The forearm links a robot's roll joint to its wrist and hides the wrist's cables. Datum: centre of the rear face, x forward.
- Rear: a ring 160 across, with a 120 spigot 4 long and ten M8 threads on a 142 circle.
- Front, at x 530: a wrist neck 146 across, with a 100 spigot 4 long, sixteen M6 threads on 130, and an 8 mm pin at y 65, level with the axis.
- A socket plate, 99 across, sits 15 behind the front face on two M4 screws 86 apart. A cable holder, 69 across, enters with it and stands 70 further back.
- Hose brackets on top need two pairs of M6 threads.
- A gauge on the roll joint's housing finds the joint's zero: its plunger needs a reamed 4 mm hole on top, at x 25.
- The wrist carries 30 kg, 520 ahead of the front face. An emergency stop bends the rear end with 1,450 N m.
- Every kilogram here loads two joints. 100 a year.

I cast it in aluminium A356, heat-treated to T6, because flanges, tube and pads then come in one light piece with a single core.

The tube is 90 mm outside with a 7 mm wall. Its section modulus is 35 cm³, so even the full 1,450 N m gives only 41 MPa. Stiffness matters more: under 30 kg the tube's bending lowers the load by about 0.7 mm. The 76 mm hollow leaves room for the cable holder, which enters through a 72 mm mouth.

Both ends flare smoothly into flanges. The rear one is 50 mm thick and the front one 12 mm. Their screws go in from the tube's side, so the backs of both flanges are faced for the heads. The front pilot bore is 15 mm deep: the wrist's spigot uses the first 4 mm, and the socket plate sits on its floor. Two milled pads on top carry the M6 threads.

CAD program (CadQuery, mm):

```python
"""Forearm. The origin lies on the roll axis, 170 behind the rear face, so x here is the brief's x plus 170."""

import math
import cadquery as cq

LEAD = 0.5
MILLED = 0.05                       # on seats too wide for the boring head: the middle of H9, so none comes out tight
PITCH = {3: 0.5, 4: 0.7, 5: 0.8, 6: 1, 8: 1.25, 10: 1.5, 12: 1.75, 16: 2}
TAP_DRILL = {3: 2.5, 4: 3.3, 5: 4.2, 6: 5, 8: 6.8, 10: 8.5, 12: 10.2, 16: 14}
CLEAR = {3: 3.4, 4: 4.5, 5: 5.5, 6: 6.6, 8: 9, 10: 11, 12: 13.5, 16: 17.5}
DRILL_POINT = 140


def turned(points):
    """Revolves (radius, x) corners about the roll axis; a third number rounds that corner."""
    sketch = cq.Sketch().polygon([(p[1], p[0]) for p in (*points, points[0])])
    for r, x, rounding in (p for p in points if len(p) == 3):
        sketch = sketch.reset().vertices(cq.NearestToPointSelector((x, r, 0))).fillet(rounding)
    return cq.Workplane("XY").placeSketch(sketch.reset()).revolve(360, (0, 0, 0), (1, 0, 0))


def blind_holes(places, d, depth, drill_d, drilled_depth, above=0.01):
    """Tools for like holes under the places: d wide to the depth, then the drill's own end."""
    r, core = d / 2, drill_d / 2
    tip = drilled_depth + core / math.tan(math.radians(DRILL_POINT / 2))
    tool = (
        cq.Workplane("XZ")
        .polyline([(0, -tip), (core, -drilled_depth), (core, -depth), (r, -depth), (r, above), (0, above)])
        .close()
        .revolve(360, (0, 0, 0), (0, 1, 0))
        .val()
    )
    return places.eachpoint(lambda loc: tool.moved(loc), True)


def tapped(places, m, depth):
    return blind_holes(places, m, depth, TAP_DRILL[m], depth + 2 * PITCH[m])


def zero_holes(places):
    """A gauge is doweled into two of these on one link; its plunger enters a third on the next link when their axis stands at its zero."""
    return blind_holes(places, 4, 5, 3.8, 6, above=1)


BARREL_D = 160
FOREARM_BACK, BACK_FLANGE_T, FOREARM_FRONT, FRONT_FLANGE_T = 170, 50, 700, 12
TUBE_D, TUBE_WALL, NECK_D, BACK_PILOT, FRONT_PILOT = 90, 7, 146, 120, 100
FOREARM_PADS, FOREARM_PAD_Z = (330, 605), 56
WRIST_PIN = [(65, 0)]                                        # clocks the wrist on the forearm
LEAD_SEAT_X, LEAD_ROOM = FOREARM_FRONT - 15, 72              # a plate in the mouth holds the wrist's two leads and their sockets
LEAD_PLATE_POINTS = [(43, 0), (-43, 0)]

back, front = FOREARM_BACK + BACK_FLANGE_T, FOREARM_FRONT - FRONT_FLANGE_T
room = TUBE_D / 2 - TUBE_WALL

# body
forearm = turned([
    (0, FOREARM_BACK), (BARREL_D / 2, FOREARM_BACK), (BARREL_D / 2, back + 1.5), (61, back + 5),
    (TUBE_D / 2, back + 40, 60), (TUBE_D / 2, front - 26, 50),
    (57, front - 4.5), (NECK_D / 2, front - 1.5), (NECK_D / 2, FOREARM_FRONT), (0, FOREARM_FRONT),
])

# pads, blended into the tube
for x in FOREARM_PADS:
    pad = (
        cq.Workplane("XY", origin=(x, 0, 14))
        .sketch().rect(20, 71).vertices().fillet(6).finalize()
        .extrude(FOREARM_PAD_Z - 14, taper=3)
    )
    forearm = (
        forearm.union(pad)
        .edges(cq.selectors.BoxSelector((x - 15, -40, 20), (x + 15, 40, 50), boundingbox=True))
        .fillet(4)
    )

# core
forearm = forearm.cut(turned([
    (0, FOREARM_BACK - 60), (53, FOREARM_BACK - 60), (53, back - 2, 30), (room, back + 38, 60),
    (room, FOREARM_FRONT - 46, 20), (LEAD_ROOM / 2, FOREARM_FRONT - 34, 20),
    (LEAD_ROOM / 2, FOREARM_FRONT + 60), (0, FOREARM_FRONT + 60),
]))

# back flange: pilot bore, bolt seats and bolt holes
r = (BACK_PILOT + MILLED) / 2
forearm = (
    forearm
    .cut(turned([(0, FOREARM_BACK), (r + LEAD, FOREARM_BACK), (r, FOREARM_BACK + LEAD),
                 (r, FOREARM_BACK + 5), (0, FOREARM_BACK + 5)]))
    .cut(cq.Workplane("YZ", origin=(back, 0, 0)).circle(170 / 2).circle(121 / 2).extrude(8))
    .cut(cq.Workplane("YZ", origin=(FOREARM_BACK, 0, 0))
         .polarArray(142 / 2, 0, 360, 10).circle(CLEAR[8] / 2).extrude(BACK_FLANGE_T))
)

# front flange: pilot bore, bolt seats, bolt holes and pin hole
r = (FRONT_PILOT + MILLED) / 2
forearm = (
    forearm
    .cut(turned([(0, LEAD_SEAT_X), (r, LEAD_SEAT_X), (r, FOREARM_FRONT - LEAD),
                 (r + LEAD, FOREARM_FRONT), (0, FOREARM_FRONT)]))
    .cut(cq.Workplane("YZ", origin=(front - 8, 0, 0)).circle(156 / 2).circle(113 / 2).extrude(8))
    .cut(cq.Workplane("YZ", origin=(front, 0, 0))
         .polarArray(130 / 2, 11.25, 360, 16).circle(CLEAR[6] / 2).extrude(FRONT_FLANGE_T))
    .cut(cq.Workplane("YZ", origin=(front, 0, 0)).pushPoints(WRIST_PIN).circle(8 / 2).extrude(FRONT_FLANGE_T))
)

# threads in the pads and for the lead plate, and the zero hole
pad_points = [(x, y) for x in FOREARM_PADS for y in (-24, 24)]
forearm = (
    forearm
    .cut(tapped(cq.Workplane("XY", origin=(0, 0, FOREARM_PAD_Z)).pushPoints(pad_points), 6, 10))
    .cut(zero_holes(cq.Workplane("XY", origin=(FOREARM_BACK + BACK_FLANGE_T / 2, 0, BARREL_D / 2)).pushPoints([(0, 0)])))
    .cut(tapped(cq.Workplane("YZ", origin=(LEAD_SEAT_X, 0, 0)).pushPoints(LEAD_PLATE_POINTS), 4, 9))
)

result = forearm
```
